This upper housing of a robot tool's coupling half receives the robot half and holds down two lock pads, 8 mm high and 37.8 mm wide, that slide along Y and press up with 740 N per jaw near (±10, ±10). From the mating face's centre, +X towards the air ports, the robot half brings a C-shaped recess 59.06 mm across and 2.6 mm deep, and pedestals 24.96 × 9.96 mm, 2 mm deep, at X ±10 with narrower lugs below; a lower housing meets it at Z -8.2 with M5 screws at (±23.5, ±10.5), a 4 mm fork enters both sides above that joint, and levers turn on 3 mm pins at (0, ±26). Each lever drives a 3 mm roller pin, 9.8 mm long and centred at Z -6, with a 7 × 2 mm bearing above and below the lever, from Y ±19.7 inwards by up to 3.9 mm. Between the pads, two sliders 16.4 mm long have 2.8 mm runners at X ±17.5 that reach up to Z -1.3. Modules hang by T-studs, 15 mm apart and each with a 3 mm sprung ball at Z -3, on flats 35 mm out at 45°, -45° and 180°, and two 10 bar air lines cross the face at (26.2, ±5.3); 400 a year, indoors.

Jaw loads and close fits point to 7075-T6, milled from bar and hard anodised. At 400 a year a casting die wouldn't save the milling of the fits.

The roof over the pads is only 2.2 mm below the mating face. A 59 mm land, 2.5 mm high, thickens it to 4.7 mm and has 0.03 mm of radial play in the robot half's recess. The 25 × 10 mm slots leave the pedestals 0.02 mm a side, so at nominal size the pedestals centre the robot half before the land can touch.

The fork groove starts at Z -3.8, which gives the 4 mm sheet 0.4 mm of play. All rooms for the lock open at the lower face, so cutters reach them directly.

Each pivot pin is located here, in a 3 mm reamed seat whose drilled hole ends 0.9 mm below the land's top. The screw threads stand in four 7.14 mm spigots, which also locate the lower housing. The module pockets run out at the mating face, so modules slide in from there.

The model, in FreeCAD:

```python
"""Middle housing."""

import FreeCAD as App
import Part
from FreeCAD import Vector
from math import acos, cos, degrees, radians, sin, tan

BODY_D = 74.5
SEAT_AT = 35
SEAT_ANGLES = (45, -45, 180)
PORT_FACE, PORT_FACE_W = 33.2, 23
HORN_ANGLE, SCOOP_R = 22, 6.5
REAR_FLAT = 34.5
CORNER_R = 2
EDGE_R = 1
BREAK = 0.4
LEAD_IN = 0.3
REAM_STOCK, REAM_RUN = 0.2, 0.6
PITCH = {5: 0.8, 6: 1, 7: 1, 8: 0.5}
SPLIT = 8.2  # leaves the fork 0.4 of play, twice its sheet's tolerance
LAND_D, LAND_H = 59, 2.5
LAND_GAP = 17
LAND_TIP_R, LAND_THROAT_R = 5, 6.5
LUG_PITCH = 20
SLOT_L, SLOT_W = 25, 10
CAM_HOLE_D, CAM_HOLE_AT = 4, (-5, 24)  # open to the cams, which are greased through them
INDEX_HOLE_D, INDEX_HOLE_X = 2.7, -22.2
INDEX_HOLE_DEPTH = 4
PORT, PORT_PITCH, PORT_Z = 5, 10.6, -4.6
PORT_THREAD = 4.5
CHANNEL_D, RISER_X = 2.7, 26.2
CROSS_CHANNEL_D, CHANNEL_OVERRUN = 2.8, 0.5
RING_SEAT_D, RING_SEAT_DEPTH = 6.7, 1.5  # squeezed 16 %, the ring spreads outward and keeps its bore; no undercutter enters a 6 mm mouth
RING_GRIP_D, RING_RIB_R = 5.8, 1.1  # three ribs hold the ring in
GROOVE_TOP = 3.8
GROOVE_Y = 29.6
GROOVE_REAR_Y = 15.5
GROOVE_END_R = 3.15
SIDE_FLARE, REAR_FLARE = 2.4, 1.5
FLARE_TIP = 0.3
SIDE_FLARE_SPAN = (75, 115)
REAR_FLARE_SPAN = (10, -7.5)
HOLDER_L = 126
HOLDER_W = 89
PARK_X = 112.8
CUT_W = 35
SHOULDER_X = 85.3
KNOB_R = 3
KNOB_X = HOLDER_L - KNOB_R
PIVOT_Y = 26
LOCK_Z = -(GROOVE_TOP + SPLIT) / 2
LEVER_SWING = 110  # degrees; the ends of the cam slot in each lever are its stops, and the fork lets go at 105
CAM_BASE = 6.3
CAM_LAW = {0: 0, 12: 1.2, 24: 2.3, 36: 2.98, 48: 3.37, 60: 3.67, 71: 3.83, 82: 3.66, 96: 3.9, 103: 3.85, LEVER_SWING: 3.7}
CAM_LIFT = max(CAM_LAW.values())
LEVER_ROOM_R, LEVER_ROOM_SHIFT = 13.8, 0.4
PIN_D = 3
PIVOT_HOLE_TOP = 1  # the pin is pushed home, 2.7 past the bearing's track; a flat drill leaves 0.9 of land over it
ROLLER_PIN_L = 9.8  # a DIN 5402 needle roller, which is never over length
ROLLER_W = 2
ROLLER_Y = PIVOT_Y - CAM_BASE
TRACK_W, PIN_GROOVE_W = 7.4, 3.6
ROOF = 2.2
PAD_PLAY = 0.1
JAW_Y = 12
PAD_BACK, PAD_L = 17, 37.8
TONGUE_W = 7.8
EAR_W = 10
MILL_R, FINE_R = 2.2, 1.6  # inside corners, for cutters of 4 and 3 mm
PAD_TRAVEL = 3.8
RIB_L = 12
RUNNER_W, RUNNER_H = 2.8, 1
SLIDER_L = 2 * (JAW_Y - PAD_TRAVEL)
TRACK_TOP = ROLLER_W + PAD_PLAY - GROOVE_TOP
PIN_GROOVE_H = ROLLER_PIN_L / 2 + PAD_PLAY
SCREW = 5
SCREW_CIRCLE, SCREW_ANGLE = 51.5, 24
SCREW_THREAD = 8.8
PILOT_D = 7.2
PILOT_H = 3.3
PILOT_PLAY = 0.06
STUD_PITCH, STUD_Z = 15, -3
SEAT_NECK_W, SEAT_HEAD_W, SEAT_LIP, SEAT_DEPTH = 6, 8.3, 2, 4.2
CLICK_D, CLICK_DEPTH = 2.5, 0.8  # the ball bears on the hole's edge at 56 degrees: a module holds 27 N
CLICK_LEAD_D, CLICK_LEAD_Z = 3, 1  # a countersink that leads the ball over the seat's edge
ORIGIN, X, Y, Z = Vector(0, 0, 0), Vector(1, 0, 0), Vector(0, 1, 0), Vector(0, 0, 1)
UP, DOWN, INWARD = App.Rotation(), App.Rotation(X, 180), App.Rotation(Y, -90)


def polar(radius, angle, centre=ORIGIN):
    return centre + Vector(radius * cos(radians(angle)), radius * sin(radians(angle)), 0)


def pair(x, y, z=0):
    return [Vector(x, y, z), Vector(x, -y, z)]


SCREWS = [polar(SCREW_CIRCLE / 2, a) for a in (SCREW_ANGLE, 180 - SCREW_ANGLE, 180 + SCREW_ANGLE, -SCREW_ANGLE)]


def joined(curves):
    return Part.Wire([c.toShape() for c in curves])


def prism(wire, z, height):
    face = Part.Face(wire)
    face.translate(Vector(0, 0, z))
    return face.extrude(Vector(0, 0, height))


def block(length, width, z, height):
    return Part.makeBox(length, width, height, Vector(-length / 2, -width / 2, z))


def slot(x, y, run, width, z, height):
    """A slot along y; run is from centre to centre."""
    r, low, high = width / 2, y - run / 2, y + run / 2
    a, b = Vector(x - r, low, 0), Vector(x + r, low, 0)
    c, d = Vector(x + r, high, 0), Vector(x - r, high, 0)
    return prism(joined([Part.Arc(a, Vector(x, low - r, 0), b), Part.LineSegment(b, c),
                         Part.Arc(c, Vector(x, high + r, 0), d), Part.LineSegment(d, a)]), z, height)


def rounded(shape, radius, chosen=lambda p: True):
    """Fillets the upright edges whose centres are chosen."""
    return shape.makeFillet(radius, [e for e in shape.Edges if e.BoundBox.ZLength > 1 and chosen(e.CenterOfMass)])


def drilled(at, along, *steps, point=140, mouth=0):
    """The room of a hole: (diameter, depth) steps, the drill's point and a chamfered mouth."""
    first = steps[0][0] / 2
    outline, depth = [(0, 0), (first + mouth, 0)] if mouth else [(0, 0)], mouth
    for d, to in steps:
        outline += [(d / 2, depth), (d / 2, to)]
        depth = to
    outline.append((0, depth + steps[-1][0] / 2 / tan(radians(point / 2))))
    outline.append((0, 0))
    hole = Part.Face(Part.makePolygon([Vector(x, 0, z) for x, z in outline])).revolve(ORIGIN, Z, 360)
    hole.Placement = App.Placement(at, along)
    return hole


def tap_drill(size, depth):
    return (size - PITCH[size], depth + 1.55 * PITCH[size])


def tapped(at, along, size, depth):
    return drilled(at, along, (size, depth), tap_drill(size, depth))


def reamed(at, along, d, depth, point=140):
    return drilled(at, along, (d, depth), (d - REAM_STOCK, depth + REAM_RUN), point=point, mouth=LEAD_IN)


def edges_at(shape, z):
    return [e for e in shape.Edges if all(abs(v.Z - z) < 0.001 for v in e.Vertexes)]


def make_body():
    foot = Vector(PORT_FACE, PORT_FACE_W / 2, 0)
    horn = polar(2 * BODY_D, 90 - HORN_ANGLE, foot)
    body = Part.makeCylinder(BODY_D / 2, SPLIT, Vector(0, 0, -SPLIT))
    body = body.fuse(Part.makeBox(BODY_D, BODY_D / 2, SPLIT, Vector(0, -BODY_D / 4, -SPLIT))).removeSplitter()
    for at, angle in [(REAR_FLAT, 135), (REAR_FLAT, -135), *((SEAT_AT, a) for a in SEAT_ANGLES)]:
        body = body.cut(Part.makeBox(BODY_D, BODY_D, SPLIT, Vector(at, -BODY_D / 2, -SPLIT)).rotated(ORIGIN, Z, angle))
    corners = [*pair(foot.x, foot.y), *pair(horn.x, horn.y)[::-1], foot]
    body = body.cut(prism(Part.makePolygon(corners), -SPLIT, SPLIT)).removeSplitter()
    body = rounded(body, CORNER_R, lambda p: p.x < SEAT_AT / 2 or p.x > PORT_FACE + BREAK)
    return rounded(body, SCOOP_R, lambda p: abs(p.x - PORT_FACE) < 0.001)


def make_slots(z, height):
    return [slot(x, 0, SLOT_L - SLOT_W, SLOT_W, z, height) for x in (LUG_PITCH / 2, -LUG_PITCH / 2)]


def make_land():
    """The C-shaped land."""
    gap = Part.makeBox(LAND_D, LAND_GAP, LAND_H, Vector(LUG_PITCH / 2, -LAND_GAP / 2, 0))
    land = Part.makeCylinder(LAND_D / 2, LAND_H)
    for room in make_slots(0, LAND_H) + [gap]:
        land = land.cut(room)
    land = land.removeSplitter()
    throat_x = (LUG_PITCH + SLOT_W) / 2

    def on_gap(p):
        return abs(abs(p.y) - LAND_GAP / 2) < 0.001

    land = rounded(land, LAND_TIP_R, lambda p: on_gap(p) and p.x > throat_x)
    land = rounded(land, LAND_THROAT_R, lambda p: on_gap(p) and p.x < throat_x)
    return land.makeFillet(EDGE_R, edges_at(land, LAND_H))


def stud_room(y, width, start, end):
    """A U shape across y and z that runs out at the mating face."""
    x, r = SEAT_AT - start, width / 2
    a, b = Vector(x, y - r, 0), Vector(x, y - r, STUD_Z)
    c, d = Vector(x, y + r, STUD_Z), Vector(x, y + r, 0)
    wire = joined([Part.LineSegment(a, b), Part.Arc(b, Vector(x, y, STUD_Z - r), c),
                   Part.LineSegment(c, d), Part.LineSegment(d, a)])
    return Part.Face(wire).extrude(Vector(start - end, 0, 0))


def seat_pockets():
    """The T-pockets of the three module seats, each with a hole for the click."""
    rooms = []
    for y in (STUD_PITCH / 2, -STUD_PITCH / 2):
        rooms.append(stud_room(y, SEAT_NECK_W, 0, SEAT_LIP))
        rooms.append(stud_room(y, SEAT_HEAD_W, SEAT_LIP, SEAT_DEPTH))
        rooms.append(drilled(Vector(SEAT_AT, y, STUD_Z), INWARD, (CLICK_D, SEAT_DEPTH + CLICK_DEPTH)))
        rooms.append(drilled(Vector(SEAT_AT, y, CLICK_LEAD_Z), INWARD, (CLICK_LEAD_D, SEAT_DEPTH), point=90))
    seat = rooms[0].multiFuse(rooms[1:])
    return [seat.rotated(ORIGIN, Z, angle) for angle in SEAT_ANGLES]


def air_channels():
    """M5 ports whose channels turn up to the mating face."""
    rooms = []
    for riser in pair(RISER_X, PORT_PITCH / 2):
        port = Vector(PORT_FACE, riser.y, PORT_Z)
        rooms.append(tapped(port, INWARD, PORT, PORT_THREAD))
        rooms.append(drilled(port, INWARD, (CROSS_CHANNEL_D, PORT_FACE - RISER_X + CHANNEL_OVERRUN)))
        rooms.append(drilled(riser, DOWN, (CHANNEL_D, CHANNEL_OVERRUN - PORT_Z)))
    return rooms


def ring_seats():
    seat_r, grip_r = RING_SEAT_D / 2, RING_GRIP_D / 2
    rib_at, corner_at = grip_r + RING_RIB_R, seat_r - RING_RIB_R
    # the corners beside each rib are rounded with the rib's own radius
    swing = degrees(acos((corner_at**2 + rib_at**2 - (2 * RING_RIB_R)**2) / (2 * corner_at * rib_at)))
    arcs = []
    for angle in (0, 120, 240):
        corners = []
        for side in (angle - swing, angle + swing):
            corner, outer = polar(corner_at, side), polar(seat_r, side)
            inner = (corner + polar(rib_at, angle)) * 0.5
            bulge = outer + inner - corner * 2
            bulge.normalize()
            corners.append((outer, corner + bulge * RING_RIB_R, inner))
        (a, b, c), (f, e, d) = corners
        arcs += [Part.Arc(a, b, c), Part.Arc(c, polar(grip_r, angle), d), Part.Arc(d, e, f),
                 Part.Arc(f, polar(seat_r, angle + 60), polar(seat_r, angle + 120 - swing))]
    seat = prism(joined(arcs), -RING_SEAT_DEPTH, RING_SEAT_DEPTH)
    return [seat.translated(riser) for riser in pair(RISER_X, PORT_PITCH / 2)]


def flares(z):
    """The 45 degree lead-ins on the lips of the fork grooves."""
    start, end = SIDE_FLARE_SPAN
    middle = (start + end) / 2
    radius, half = BODY_D / 2 + FLARE_TIP, SIDE_FLARE + FLARE_TIP
    outer, inner = radius + half, radius - half
    side = prism(joined([
        Part.Arc(polar(outer, start), polar(outer, middle), polar(outer, end)),
        Part.Arc(polar(outer, end), polar(half, end + 90, polar(radius, end)), polar(inner, end)),
        Part.Arc(polar(inner, end), polar(inner, middle), polar(inner, start)),
        Part.Arc(polar(inner, start), polar(half, start - 90, polar(radius, start)), polar(outer, start)),
    ]), z - BREAK, SIDE_FLARE + FLARE_TIP / 2 + BREAK)

    first, last = REAR_FLARE_SPAN[0] + 2 * SIDE_FLARE, REAR_FLARE_SPAN[1]
    rear = slot(REAR_FLAT + FLARE_TIP, -(first + last) / 2, first - last, 2 * (REAR_FLARE + FLARE_TIP),
                z - BREAK, REAR_FLARE + FLARE_TIP / 2 + BREAK).rotated(ORIGIN, Z, 135)

    rooms = []
    for flare, size in ((side, SIDE_FLARE), (rear, REAR_FLARE)):
        depth = size + FLARE_TIP / 2
        flare = flare.makeChamfer(depth, edges_at(flare, z + depth))
        rooms += [flare, flare.mirror(ORIGIN, Y)]
    return rooms


def groove_rooms():
    """The fork grooves, each with the room of its lever."""
    height = SPLIT - GROOVE_TOP
    knob_x, shoulder = KNOB_X - PARK_X, SHOULDER_X - PARK_X - CUT_W / 2
    points = [(-HOLDER_W / 2, GROOVE_REAR_Y), (shoulder + GROOVE_REAR_Y, GROOVE_REAR_Y), (shoulder + GROOVE_Y, GROOVE_Y),
              (knob_x + GROOVE_END_R, GROOVE_Y), (knob_x + GROOVE_END_R, HOLDER_W / 2), (-HOLDER_W / 2, HOLDER_W / 2),
              (-HOLDER_W / 2, GROOVE_REAR_Y)]
    groove = prism(Part.makePolygon([Vector(x, y, 0) for x, y in points]), -SPLIT, height)
    groove = rounded(groove, GROOVE_END_R, lambda p: p.x > -SEAT_AT and p.y < SEAT_AT)
    centre = Vector(-LEVER_ROOM_SHIFT, PIVOT_Y - LEVER_ROOM_SHIFT, -SPLIT)
    lever_room = Part.makeCylinder(LEVER_ROOM_R, height, centre).rotated(centre, Z, 90)  # its seam lies in the groove
    room = groove.fuse(lever_room).removeSplitter()
    return [room, room.mirror(ORIGIN, Y)]


def pad_room():
    z, height = -SPLIT, SPLIT - ROOF
    room = rounded(block(PAD_L + 2 * PAD_PLAY, 2 * PAD_BACK + PAD_PLAY, z, height), MILL_R)
    ears = rounded(block(EAR_W + 2 * PAD_PLAY, 2 * PIVOT_Y, z, height), MILL_R)
    room = room.fuse(ears).removeSplitter()
    return rounded(room, FINE_R, lambda p: abs(p.x) < EAR_W and abs(p.y) < PAD_BACK + 1)


def make_ribs():
    """Two walls between the slots, which guide the pads' tongues."""
    z, height = -SPLIT, SPLIT - ROOF
    return block(LUG_PITCH - SLOT_W, RIB_L, z, height).cut(block(TONGUE_W + 2 * PAD_PLAY, RIB_L, z, height))


def tracks(width, height):
    """Room for the travel of a bearing, or of the roller pin's end."""
    return [slot(p.x, p.y, CAM_LIFT, width, -ROOF, height) for p in pair(0, ROLLER_Y - CAM_LIFT / 2)]


def runner_grooves():
    """Grooves in both housings that keep the sliders out of the slots."""
    at = (PAD_L - RUNNER_W) / 2
    return [slot(x, 0, SLIDER_L, RUNNER_W + 2 * PAD_PLAY, -ROOF, RUNNER_H) for x in (at, -at)]


housing = make_body()
housing = housing.makeChamfer(BREAK, edges_at(housing, 0))
for room in make_slots(-SPLIT, SPLIT):
    housing = housing.cut(room)
housing = housing.fuse(make_land()).removeSplitter()

housing = housing.cut(pad_room().cut(make_ribs())).removeSplitter()
bottom = max((f for f in housing.Faces if abs(f.CenterOfMass.z + SPLIT) < 0.001), key=lambda f: f.Area)
rim = [e for w in bottom.Wires if not w.isSame(bottom.OuterWire) for e in w.Edges]
housing = housing.makeChamfer(LEAD_IN, rim)

rooms = groove_rooms()
rooms += tracks(TRACK_W, ROOF + TRACK_TOP)
rooms += tracks(PIN_GROOVE_W, ROOF + LOCK_Z + PIN_GROOVE_H)
rooms += runner_grooves()
for room in rooms:
    housing = housing.cut(room)
housing = housing.removeSplitter()

for screw in SCREWS:
    pilot = Part.makeCylinder((PILOT_D - PILOT_PLAY) / 2, PILOT_H, screw + Vector(0, 0, -SPLIT - PILOT_H))
    pilot = pilot.makeChamfer(LEAD_IN, edges_at(pilot, -SPLIT - PILOT_H))
    housing = housing.fuse(pilot)
housing = housing.removeSplitter()

rooms = [tapped(screw + Vector(0, 0, -SPLIT - PILOT_H), UP, SCREW, SCREW_THREAD) for screw in SCREWS]
for at in pair(0, PIVOT_Y, -GROOVE_TOP):
    rooms.append(reamed(at, UP, PIN_D, GROOVE_TOP + PIVOT_HOLE_TOP, point=180))
for at in pair(*CAM_HOLE_AT, LAND_H):
    rooms.append(drilled(at, DOWN, (CAM_HOLE_D, LAND_H + GROOVE_TOP), mouth=LEAD_IN))
rooms.append(drilled(Vector(INDEX_HOLE_X, 0, LAND_H), DOWN, (INDEX_HOLE_D, INDEX_HOLE_DEPTH), mouth=LEAD_IN))
rooms += ring_seats() + air_channels() + seat_pockets() + flares(-GROOVE_TOP)
for room in rooms:
    housing = housing.cut(room)

result = housing.removeSplitter()
Part.show(result)
```
